Upper shell of a round floor robot, 60,000 a year: deck, rear wall and bin well, in damp dust, lifted with 31 N hanging from it. Millimetres are (x right, y ahead), z up from the floor at centre: it stands on a hem at z 23 and on posts at z 56, (±46,123), (±118,48), (±96,-48), (±72,-118), inside a bumper of inner radius 162 that moves 3 back, with sensors looking out below z 49 ahead of y 24. It takes a bin 140 wide, y -75.5 to 16, with spring catches at y -7, z 49.5; a fan duct 84 wide behind it, up to z 43; a fan outlet at x -41 to -19, z 43 to 54; a lid of radius 97 about y -9.5, on 2 mm pins at y 69.2, z 74, whose stop ribs, x ±37 to ±62, swing through the deck and catch under it at 94° open; a 10 mm latch at y -89.2; a 29.4 square button frame at y 106; panel pegs, 5 across, down to z 69 at (±74,88), (±30,134), (±139,8), (±86,-94); a board under the deck, at z 57, with a buzzer at (26,33) and, at x 45, an infrared pair that watches the bin; and, 29.5° behind the right side, an M8 jack at z 33.1 and a 15 x 10.5 switch at z 44.5, which needs a cut-out of 13.5 x 8.5.

So many seats in one shell, at 60,000 a year, call for injection moulding; ABS is tough enough for an indoor cover. The deck is 3.5 thick, with ribs 9 deep near its edge, and bosses reach down to the eight posts, so screws enter from below and none shows on top.

In front, a skirt of radius 155.8 stands 6 inside the bumper, which leaves room for its 3 mm of travel. Below z 49 the skirt is cut away for the sensors.

The well is 149.6 wide at the top. Ribs narrow it to the bin, and notches take the two catches and the fan duct. The lid's edge swings in a trough, and grooves beside it take the lower half of each hinge pin. The deck is sunk 1.2 under the lid, so that the lid can be pressed down to trip the latch.

Jack and switch share one flat-backed recess. The eight exhaust slots run square to that recess rather than radially, so the mould needs slides in only two directions there.

CAD program (CadQuery, mm):

```python
"""Housing. Deck, rear wall, the skirt behind the bumper, and the bin's well."""

import math
import cadquery as cq

SIDES = (1, -1)  # right, left
DRAFT = 1.0
DEEP_DRAFT = 0.6  # ribs, bores and walls that guide
SLAB = 3.5  # floor and deck
SHELL = 3.0  # outer walls
WALL = 2.5
THIN = 2.0
RIB = 1.9
PLAY = 0.3
LARGE = (2.9, 2.3, 3.3, 6.2)
SMALL = (2.2, 1.75, 2.5, 5.0)
BODY_R = 165
TOP_Z = 77
HEM_Z = 23  # lower edge of the rear wall and the bumper
SHOULDER_R, SHOULDER_Z = 164.3, 68.5  # foot of the rim's chamfer
CROWN_R = 161  # head of the rim's chamfer
RIM_IN_R = 151
DECK_Z = 74
CEILING_Z = DECK_Z - SLAB
SKIRT_R, SKIRT_FOOT, SKIRT_Z, SKIRT_END_Y = 155.8, 23.5, 49, 24  # inner wall behind the bumper
DECK_EDGE_R = 154.5
GAP_RIB_R, GAP_RIB_Y0, GAP_RIB_Y1 = 157.8, -2.8, 0.2  # it fills the front half of each side gap
RIM_CHAMFER = 1
GAP_SLANT = 30  # the two gaps between bumper and rear wall
REAR_END_Y = -4.5
PANEL_SCREWS = [(s * x, y) for s in SIDES for x, y in ((74, 88), (30, 134), (139, 8), (86, -94))]
DECK_RIBS = [(a, 107) for a in (-42, -52, -68, -112, -128, -138, -152)] + [(a, 122) for a in (45, 135)]  # bearing and inner end
CUP_Z = 69  # foot of the panel's bosses
TOWERS = [(s * x, y) for s in SIDES for x, y in ((46, 123), (118, 48), (96, -48), (72, -118))]
TOWER_Z = 56  # where chassis and housing meet
PORT_ANGLE, PORT_W, PORT_Z, PORT_TOP, PORT_R = -29.5, 19, 26.5, 51, 162.4  # recess for jack and switch
PORT_WALL = 1.6
JACK_Z = 33.1
JACK_D = 8
ROCKER_Z = 44.5
ROCKER_CUT = (13.5, 8.5)
VENT_ACROSS, VENT_PITCH, VENT_W, VENT_H, VENTS = 53, 5, 3, 18, 8  # exhaust grille of 400 mm2
LID_Y, LID_R, LID_HALF, LID_EDGE_Y = -9.5, 97, 66, 71.2
LID_GAP = 1.4
HINGE_Y = 69.2
HINGE_PIN, HINGE_PIN_X = (2, 20), 52
LID_RECESS = 1.2
TAILS_X = (38, 45.6, 53.2, 60.8)
TAIL_SLOT_R = 9.5
TAIL_SLOT_X = (TAILS_X[0] - 1.4, TAILS_X[-1] + 1.4)
LATCH_Y = -89.2
LATCH_D = 10
LATCH_Z = 70.6
BUTTON_Y, BUTTON_W, BEZEL_W = 106, 24.2, 29.4
BEZEL_Z = 71
BUTTON_Z = BEZEL_Z - 0.5  # the button stands on its switch; the gap over its flange takes up the tolerances
BUTTON_STOP_Z = BUTTON_Z - 2.1  # floor of its cup, 0.6 under the flange: it takes a foot's weight off the switch
TUB_TOP_R = 151.5
BIN_HALF = 70
BIN_Y0 = -75.5
BIN_Y1 = 16
BIN_TOP = 63.5
DETENT_Y = -7
DETENT_W = 10
DETENT_Z = 49.5
WELL_HALF, WELL_Y0, WELL_Y1, WELL_Z, WELL_CORNER = 74.8, -77.6, 18.2, 26, 13
BIN_EYE_X = 45  # an infrared pair on the main board sees the bin through a slot in the well
BIN_RIB_X = 55  # two ribs keep the bin back on the fan's gasket
SCROLL_Z = 41
SCROLL_TOP = 54
DUCT_HALF = 42
MAIN_Z = 57
BUZZER = (26, 33)  # on the main board, under seven holes in the deck


def polar(radius, angle, origin=(0, 0)):
    return origin[0] + radius * math.cos(math.radians(angle)), origin[1] + radius * math.sin(math.radians(angle))


def lean(height, angle=DRAFT):
    return abs(height) * math.tan(math.radians(angle))


def oblong(x0, x1, y0, y1, z0, z1, angle=DRAFT, corner=0, on="XY"):
    """A block from z0 to z1, whose sides lean in toward z1."""
    outline = cq.Sketch().push([((x0 + x1) / 2, (y0 + y1) / 2)]).rect(abs(x1 - x0), abs(y1 - y0))
    if corner:
        outline = outline.reset().vertices().fillet(corner)
    return cq.Workplane(on).workplane(offset=z0).placeSketch(outline).extrude(z1 - z0, taper=angle)


def square(width, corner, z0, z1, angle=DRAFT):
    """A rounded square block about the button."""
    return oblong(-width / 2, width / 2, BUTTON_Y - width / 2, BUTTON_Y + width / 2, z0, z1, angle, corner)


def pegs(spots, d, z0, z1, angle=DEEP_DRAFT):
    """Round posts, d across at z0, that taper toward z1."""
    return cq.Workplane("XY").workplane(offset=z0).pushPoints(spots).circle(d / 2).extrude(z1 - z0, taper=angle)


def holes(spots, d, z0, z1, angle=0):
    return pegs(spots, d, z0, z1, angle)


def spun(*profile):
    """The solid that an outline of (radius, z) sweeps about z."""
    body = cq.Workplane("XZ").polyline(profile).close().revolve(360, (0, 0, 0), (0, 1, 0))
    return body.rotate((0, 0, 0), (0, 0, 1), 1)


def radial(angle):
    """A plane that faces outward at this bearing: its x runs round the body, its y upward."""
    return cq.Plane(origin=(0, 0, 0), xDir=(*polar(1, angle + 90), 0), normal=(*polar(1, angle), 0))


def behind(end_y):
    """All that lies behind the slanted gaps, whose line crosses the rim's inner edge at end_y on top."""
    foot_y = end_y + lean(TOP_Z, DEEP_DRAFT) / math.cos(math.radians(GAP_SLANT))
    inner = (RIM_IN_R - 6, foot_y + lean(6, GAP_SLANT))
    outer = (BODY_R + 15, foot_y - lean(BODY_R + 15 - RIM_IN_R, GAP_SLANT))
    right = [inner, outer, (outer[0], -outer[0])]
    points = right + [(-x, y) for x, y in right[::-1]]
    return cq.Workplane("XY").polyline(points[::-1]).close().extrude(TOP_Z, taper=DEEP_DRAFT)


def well(grow, z0):
    return oblong(-WELL_HALF - grow, WELL_HALF + grow, WELL_Y0 - grow, WELL_Y1 + grow, z0, WELL_Z, corner=WELL_CORNER + grow)


under_rim = TOP_Z - SHELL + 0.2
rear = spun(
    (0, HEM_Z), (BODY_R, HEM_Z), (SHOULDER_R, SHOULDER_Z), (CROWN_R, TOP_Z), (RIM_IN_R + RIM_CHAMFER, TOP_Z),
    (RIM_IN_R, TOP_Z - RIM_CHAMFER), (RIM_IN_R - 0.1, DECK_Z), (0, DECK_Z),
).intersect(behind(REAR_END_Y))

port_back = PORT_R - PORT_WALL - lean(PORT_TOP + 20 - JACK_Z, DEEP_DRAFT)
rear_room = (
    spun(
        (0, 0), (BODY_R - SHELL + 0.35, 0), (SHOULDER_R - SHELL, SHOULDER_Z - 0.5), (CROWN_R - 2.1, under_rim),
        (RIM_IN_R + SHELL, under_rim), (RIM_IN_R + SHELL - 0.1, CEILING_Z), (0, CEILING_Z),
    )
    .intersect(behind(REAR_END_Y - 3.4))
    .cut(
        oblong(port_back, BODY_R, -PORT_W / 2 - WALL, PORT_W / 2 + WALL, PORT_TOP + 20, 0, DEEP_DRAFT)
        .rotate((0, 0, 0), (0, 0, 1), PORT_ANGLE)
    )  # flat behind the recess
)

skirt = spun((0, SKIRT_FOOT), (SKIRT_R, SKIRT_FOOT), (SKIRT_R - 0.6, DECK_Z - 1.5), (DECK_EDGE_R, DECK_Z), (0, DECK_Z))
skirt_room = spun(
    (0, 0), (SKIRT_R - SHELL + 0.3, 0), (SKIRT_R - SHELL - 0.6, CEILING_Z - 0.5), (SKIRT_R - SHELL - 1.1, CEILING_Z), (0, CEILING_Z)
)
housing = (
    skirt.union(rear)
    .union(oblong(-GAP_RIB_R, GAP_RIB_R, GAP_RIB_Y0, GAP_RIB_Y1, SKIRT_FOOT, SHOULDER_Z, DEEP_DRAFT))
    .cut(skirt_room)
    .cut(rear_room)
    .cut(oblong(-BODY_R, BODY_R, SKIRT_END_Y, BODY_R, HEM_Z, SKIRT_Z))  # the sensors look out under the skirt
)

# the recess for the charging jack and the main switch, and their two holes
port = radial(PORT_ANGLE)
length, width = ROCKER_CUT
housing = (
    housing.cut(oblong(-PORT_W / 2, PORT_W / 2, PORT_Z, PORT_TOP, PORT_R, BODY_R + 1, -3, 1.5, port))
    .cut(cq.Workplane(port).workplane(offset=PORT_R - 3).center(0, JACK_Z).circle(JACK_D / 2 + 0.1).extrude(4))
    .cut(oblong(-length / 2, length / 2, ROCKER_Z - width / 2, ROCKER_Z + width / 2, PORT_R - 3, PORT_R + 1, 0, on=port))
)

# exhaust grille, square to the port, behind the fan's outlet
vent_slots = (
    cq.Workplane(radial(PORT_ANGLE - 90))
    .workplane(offset=BODY_R - 22)
    .center(VENT_ACROSS, (SCROLL_Z + THIN + SCROLL_TOP) / 2)
    .rarray(VENT_PITCH, 1, VENTS, 1)
    .slot2D(VENT_H, VENT_W, 90)
    .extrude(24, taper=-DEEP_DRAFT)
)
housing = housing.cut(vent_slots)

# the bin's well, with guide ribs and notches for its detents and the fan's duct
housing = housing.union(well(SHELL, CEILING_Z)).cut(well(0, DECK_Z))
for side in SIDES:
    for y in (BIN_Y0 + 18, BIN_Y1 - 12):
        housing = housing.union(oblong(side * (BIN_HALF + 0.2), side * (WELL_HALF + 0.5), y - 1.1, y + 1.1, WELL_Z, BIN_TOP - 8, DEEP_DRAFT))
    housing = housing.union(
        oblong(side * BIN_RIB_X - 1.1, side * BIN_RIB_X + 1.1, BIN_Y1 - 0.4, WELL_Y1 + 0.5, WELL_Z, BIN_TOP - 8, DEEP_DRAFT)
    ).cut(
        oblong(side * (WELL_HALF - 3), side * (WELL_HALF + 5), DETENT_Y - DETENT_W / 2 - 1.2, DETENT_Y + DETENT_W / 2 + 1.2, WELL_Z, DETENT_Z)
    )
lid_seat = pegs([(0, LID_Y)], 2 * (LID_R + 0.5), DECK_Z, DECK_Z - LID_RECESS, 0).cut(
    oblong(-BODY_R, BODY_R, 45, BODY_R, DECK_Z + 1, DECK_Z - LID_RECESS - 1, 0)
)
housing = (
    housing.cut(oblong(-DUCT_HALF - 2, DUCT_HALF + 2, WELL_Y0 - 5, WELL_Y0 + 5, WELL_Z, SCROLL_Z + THIN + 1))
    .cut(oblong(BIN_EYE_X - 5, BIN_EYE_X + 5, WELL_Y1 - 3, WELL_Y1 + 5, WELL_Z, MAIN_Z + 7))
    .cut(lid_seat)  # lets the lid be pressed down
)

# trough in which the lid's edge swings, ribbed windows for its tails, and seat of the latch
trough_y0, trough_y1 = HINGE_Y - 3.6, LID_EDGE_Y + LID_GAP
housing = housing.union(
    oblong(-LID_HALF - 3, LID_HALF + 3, trough_y0 - THIN, trough_y1 + THIN, CEILING_Z, DECK_Z - 5.5, corner=2)
).cut(oblong(-LID_HALF - 0.5, LID_HALF + 0.5, trough_y0, trough_y1, DECK_Z, DECK_Z - 3.5))
for side in SIDES:
    # half of the seat of each hinge pin
    housing = housing.cut(
        cq.Workplane("YZ")
        .workplane(offset=side * LID_HALF)
        .center(HINGE_Y, DECK_Z)
        .circle(HINGE_PIN[0] / 2 + 0.1)
        .extrude(side * (HINGE_PIN_X + HINGE_PIN[1] + PLAY - LID_HALF))
    )
for side in SIDES:
    for x in (TAIL_SLOT_X[0] - RIB / 2 - 0.2, TAIL_SLOT_X[1] + RIB / 2 + 0.2):
        housing = housing.union(
            oblong(side * x - RIB / 2, side * x + RIB / 2, WELL_Y1 + 1.5, HINGE_Y + 13, CEILING_Z, CEILING_Z - 4, DEEP_DRAFT)
        )
for side in SIDES:
    # the lid's tails swing in these windows
    housing = housing.cut(
        oblong(side * TAIL_SLOT_X[0], side * TAIL_SLOT_X[1], HINGE_Y - TAIL_SLOT_R, HINGE_Y + 8.2, DECK_Z, DECK_Z - 5.5, 0)
    )
housing = (
    housing.union(pegs([(0, LATCH_Y)], LATCH_D + 8, CEILING_Z, LATCH_Z - THIN, 0))
    .cut(holes([(0, LATCH_Y)], LATCH_D + 2.4, DECK_Z, LATCH_Z, DRAFT))
    .cut(holes([(0, LATCH_Y)], LATCH_D + 0.2, LATCH_Z, LATCH_Z - THIN))
)

# seat of the bezel, cups for the button and for the panel's bosses, bosses for the chassis
tower_root = CEILING_Z + 0.5
housing = (
    housing.cut(square(BEZEL_W + 4.2, 5, DECK_Z, DECK_Z - 0.8, 0))
    .union(square(BEZEL_W + 4.6, 6.5, CEILING_Z, BUTTON_STOP_Z - THIN))
    .cut(square(BEZEL_W + 0.5, 4.6, DECK_Z, BUTTON_STOP_Z, DEEP_DRAFT))
    .cut(holes([(0, BUTTON_Y)], BUTTON_W - 3, BUTTON_STOP_Z, BUTTON_STOP_Z - THIN))
    .union(pegs(PANEL_SCREWS, SMALL[3] + 4.6, CEILING_Z, CUP_Z - THIN))
    .cut(holes(PANEL_SCREWS, SMALL[3] + 0.7, DECK_Z, CUP_Z, DRAFT))
    .cut(holes(PANEL_SCREWS, SMALL[2], CUP_Z, CUP_Z - THIN))
    .union(pegs(TOWERS, LARGE[3] + 2 * lean(TOWER_Z - tower_root, DEEP_DRAFT), tower_root, TOWER_Z))
    .cut(holes(TOWERS, LARGE[1], TOWER_Z, CEILING_Z, DEEP_DRAFT))
    .cut(holes([BUZZER] + [polar(5, angle, BUZZER) for angle in range(0, 360, 60)], 2.5, DECK_Z, CEILING_Z))  # let the buzzer be heard
)
for angle, start in DECK_RIBS:
    housing = housing.union(
        oblong(start, TUB_TOP_R - 4, -RIB / 2, RIB / 2, CEILING_Z, CEILING_Z - 9, DEEP_DRAFT).rotate((0, 0, 0), (0, 0, 1), angle)
    )

result = housing
```
